The underside of a robot's base is closed by a flat metal cover, and the joint has to keep out dust and splashed water (IP54). Design the seal; 300 a year.

Datum is the base's axis. The cover is a disc 144 mm across. Its four ears rest metal to metal on the casting, with M3 screws on a 154 mm circle. With the screws tight, a gap of 1.35 mm remains between the disc and a ledge in the casting. The ledge runs from 139 to 144 mm diameter, with a wall outside it and the open wiring space inside. The cover comes off for service and goes back on with the same seal. Nothing moves, and the only load is the squeeze.

A thin laser-cut cover on four screws cannot press a hard seal evenly, so the ring is soft closed-cell EPDM foam, cut from 2 mm sheet. The metal stops squeeze it to 1.35 mm, about a third, however hard the screws are tightened.

The outside is 143.4 mm, which drops into the 144 mm recess and centres itself. The inside is 136 mm. The ring is then 3.7 mm wide: 2.2 mm lies on the ledge and seals, and the rest hangs over the open space, where it does no harm and makes the ring easier to handle. The screws stand outside the seal, so it needs no holes.

The model, in CadQuery:

```python
"""Base gasket."""

import cadquery as cq

BREAK = 0.3
WALL = 4
GASKET = 2
COVER_R = 72

result = (
    cq.Workplane("XY")
    .circle(COVER_R - BREAK)
    .circle(COVER_R - WALL)
    .extrude(GASKET)
)
```
